A joint piece for the fixed end of a hydraulic cylinder.

- Datum: centre of the cylinder's rod end. Its ball is 16 mm high with a 12 mm bore, upright; its housing is 32 mm across and 12 mm high. The shank leaves horizontally and is 17 mm thick from 35 mm out.
- Below: a fixed post with a flat 28 mm round top, 16 mm under the datum, and an M12 thread 22 mm deep on the ball's axis.
- The cylinder turns a few degrees about the upright axis as it works.
- Load along the cylinder: 5.4 kN push and 4.0 kN pull, with 12 kN peaks.
- The ball must not be held from one side only, and must have no play along its axis.
- Paint mist; removable with a hand key. Five needed a year.

A bare screw standing up from the post would carry the ball as a cantilever. A U-shaped block puts a jaw above and below it. One M12 screw goes through jaw, ball and jaw into the post, and clamps them into one solid stack with no play.

The jaws are 8 mm thick and 16 apart, so the lower one fills exactly the space between ball and post. If the upper jaw takes half a peak, its hole bears 6,000 / (12 × 8) = 63 MPa. The back is the weaker place: only the screw ties the block to the post, so with a loose screw that half would bend the back, 14.5 mm below the jaw's middle, to 6,000 × 14.5 / (20 × 8² / 6) = 408 MPa, above the 355 at which S355 yields. So the clamped stack must carry the load. A peak tips it with 12 kN × 16 mm = 192 N·m, and the lower jaw rests on the post as far as 13 mm in front, so the screw must pull with at least 192 / 0.013 = 15 kN. An M12 of class 8.8 pulls with about 33 kN at 80 N·m; it is tightened to that, with thread-locking compound. That stops the tipping but not all sliding: at a friction of 0.15 the clamp holds 33 × 0.15 = 5 kN sideways, less than the 5.4 kN push. The block then shifts by the hole's 0.1 mm of play until the screw's side stops it, and the compound keeps the screw from working loose. Even a whole peak shears the screw with 12,000 / 84 = 143 MPa, beside 33,000 / 84 = 393 MPa of pull; together that is √(393² + 3 × 143²) = 465 MPa, below the 640 at which class 8.8 yields. The throat lies 19 behind the screw, which leaves 3 mm behind the 32 mm housing. The jaws end 13 in front, well short of the thick part of the shank.

The block is 20 wide, milled from S355 in one outline. The throat's 5.5 mm corner radii suit an 11 mm cutter and ease the stress at the back. Both jaws are drilled in line at 12.2, and the piece is blackened.

The model, in FreeCAD:

```python
"""Anchor clevis. Its screw draws both jaws onto the rod end's ball.

It is built lying on its side: y is up, x points along the shank, and the ball's centre is at (0, 0, CLEVIS_W / 2).
"""

import FreeCAD as App
import Part
from FreeCAD import Vector

CLEVIS_T, CLEVIS_W = 8, 20
BIG_EYE = {"ball": 16, "head": 32}    # rod ends ISO 12240-4 K
FAR = Vector(0, -1, 0)


def round_corners(block, x, radius):
    """Round the block's two upright edges at x."""
    edges = [e for e in block.Edges
             if abs(e.CenterOfMass.x - x) < 1e-6 and abs(e.CenterOfMass.z - CLEVIS_W / 2) < 1e-6]
    return block.makeFillet(radius, edges)


CLEVIS_Z = BIG_EYE["ball"] / 2 + CLEVIS_T

jaw, throat, tip = BIG_EYE["ball"] / 2, -BIG_EYE["head"] / 2 - 3, 13
back = throat - CLEVIS_T

body = Part.makeBox(tip - back, 2 * CLEVIS_Z, CLEVIS_W, Vector(back, -CLEVIS_Z, 0))
body = round_corners(body, back, 4)

# The slot runs out past the tip and both sides
slot = Part.makeBox(tip - throat + 1, 2 * jaw, CLEVIS_W + 2, Vector(throat, -jaw, -1))
slot = round_corners(slot, throat, 5.5)

bore = Part.makeCylinder(12.2 / 2, 2 * CLEVIS_Z, Vector(0, CLEVIS_Z, CLEVIS_W / 2), FAR)

clevis = body.cut(slot).cut(bore)

result = clevis
Part.show(result)
```
